On top of each mast tube of a crawler sits a head that guides a sliding rod and locks its height. The datum is the tube's top end, z up, in mm.

- Tube: stainless, 22 across with a 2.5 wall; the head is fixed to it for good.
- Rod: 15.95 across. It runs in a bought bush, 18 outside, 16 inside and 12 long, whose top is flush with the head's.
- An M6 locking screw and an M8 sprung plunger reach the rod at z 9, 90° apart. Only one head gets the plunger, but both are made alike.
- A plate on the rod comes down to rest on the head at z 31.
- The mast's socket comes up to z -42 when the tube is lowered.
- Loads: 100 N of weight; 1300 N sideways at the bush when the machine is jolted.
- Wet, -40 to +40 °C.
- Make 40 a year.

The tube is stainless and the joint permanent, so the head is turned from 304 bar and welded on. A 22 mm socket, 14 mm deep, takes the tube and lines it up for the weld.

Above the tube the bore is 16.6 mm, clear of the rod, so only the bush guides it. The bush has an 18 mm seat at the very top, where the side load arrives: 1300 / (16 × 12) = 6.8 MPa.

Both threads need depth, so the body is 34 mm across and leaves an 8.7 mm wall at their height. They are tapped through, in a jig that sets the 90° between them.

The top widens to a 43 mm rim, which gives the plate a broader seat than the body would. A short cone leads into it. The whole head is 45 mm high and ends well above the socket.

CAD program (CadQuery, mm):

```python
"""Post collar. z = 0 is its lower end, 14 below the tube's top end."""

import cadquery as cq

POST_D = 22
COLLAR_OD, COLLAR_RIM, COLLAR_Z, COLLAR_SCREW_Z = 34, (43, 11), (313, 358), 336
COLLAR_SOCKET = 14
ROD_GROOVE_R = 6
BUSH_D, BUSH_L, COLLAR_BORE = 18, 12, 16.6  # a lined bush in each collar

COLLAR_H = COLLAR_Z[1] - COLLAR_Z[0]
POST_COLLAR = [
    (POST_D / 2, 0.5),
    (POST_D / 2 + 0.5, 0),
    (COLLAR_OD / 2 - 1.5, 0),
    (COLLAR_OD / 2, 1.5),
    (COLLAR_OD / 2, COLLAR_H - COLLAR_RIM[1] - 2),
    (COLLAR_RIM[0] / 2, COLLAR_H - COLLAR_RIM[1] + 1),
    (COLLAR_RIM[0] / 2, COLLAR_H - 0.6),
    (COLLAR_RIM[0] / 2 - 0.6, COLLAR_H),
    (BUSH_D / 2 + 0.5, COLLAR_H),
    (BUSH_D / 2, COLLAR_H - 0.5),
    (BUSH_D / 2, COLLAR_H - BUSH_L),
    (COLLAR_BORE / 2, COLLAR_H - BUSH_L),
    (COLLAR_BORE / 2, COLLAR_SOCKET),
    (POST_D / 2, COLLAR_SOCKET),
]

# for its screw and the plunger
TAP_Z = COLLAR_SCREW_Z - COLLAR_Z[0]
TAP_L = COLLAR_OD / 2 - ROD_GROOVE_R + 1
screw_tap = cq.Workplane("YZ", origin=(ROD_GROOVE_R, 0, TAP_Z)).circle(6 / 2).extrude(TAP_L)
plunger_tap = cq.Workplane("XZ", origin=(0, ROD_GROOVE_R, TAP_Z)).circle(8 / 2).extrude(-TAP_L)

collar = (
    cq.Workplane("XZ")
    .polyline(POST_COLLAR)
    .close()
    .revolve(360, (0, 0, 0), (0, 1, 0))
    .cut(screw_tap)
    .cut(plunger_tap)
)

result = collar
```
